- Lies between nine M10 cap screws and an aluminium wall. The screws clamp a robot's reducer to the wall's far side, and the joint passes 1,029 N m by friction alone.
- Screws: on Ø90 mm in three groups at 37°, 60° and 83°, repeated every 120°; heads Ø16 × 10 mm, 38 kN each.
- Wall: floor of a Ø110 mm well, with a Ø45 mm shaft seal in its middle.
- A motor's spigot closes the well and leaves 19 mm above the floor.
- Clean, dry space, warm in use.
- Two per robot; 800 a year.

Over a Ø11 hole a Ø16 head has 106 mm² of contact, so 38 kN presses with 360 MPa. Aluminium would creep under that and the preload would fade. The screws need that preload: 9 × 38 kN × 0.15 × 45 mm = 2,300 N m of grip.

One ring of tempered 42CrMo4 takes the heads and spreads the load to about 110 MPa. Single washers would have little room to do so, as neighbouring heads are only 2 mm apart.

The ring is 5 mm thick, and with the heads it fills 15 of the 19 mm. Its outside of Ø109 drops into the well, and its Ø62 bore stays clear of the seal. It is a flat part with nine plain holes, so it is laser-cut, tumbled and blackened.

CAD program (CadQuery, mm):

```python
"""RV42 spreader."""

from math import cos, radians, sin
import cadquery as cq

CLEARANCE = {3: 3.4, 4: 4.5, 5: 5.5, 6: 6.6, 8: 9, 10: 11}


def polar(r, angle):
    return r * cos(radians(angle)), r * sin(radians(angle))


RV_42 = {"carrier_bolts": 90, "carrier_screw": 10}
CRANK_ANGLES = (0, 120, 240)
SPREADER = (62, 109, 5)
CARRIER_SCREW_ANGLES = (37, 60, 83)


def carrier_spots(rv):
    return [polar(rv["carrier_bolts"] / 2, a + b) for a in CRANK_ANGLES for b in CARRIER_SCREW_ANGLES]


rv = RV_42

result = (
    cq.Workplane("XY")
    .circle(SPREADER[1] / 2)
    .circle(SPREADER[0] / 2)
    .pushPoints(carrier_spots(rv))
    .circle(CLEARANCE[rv["carrier_screw"]] / 2)
    .extrude(SPREADER[2])
)
```
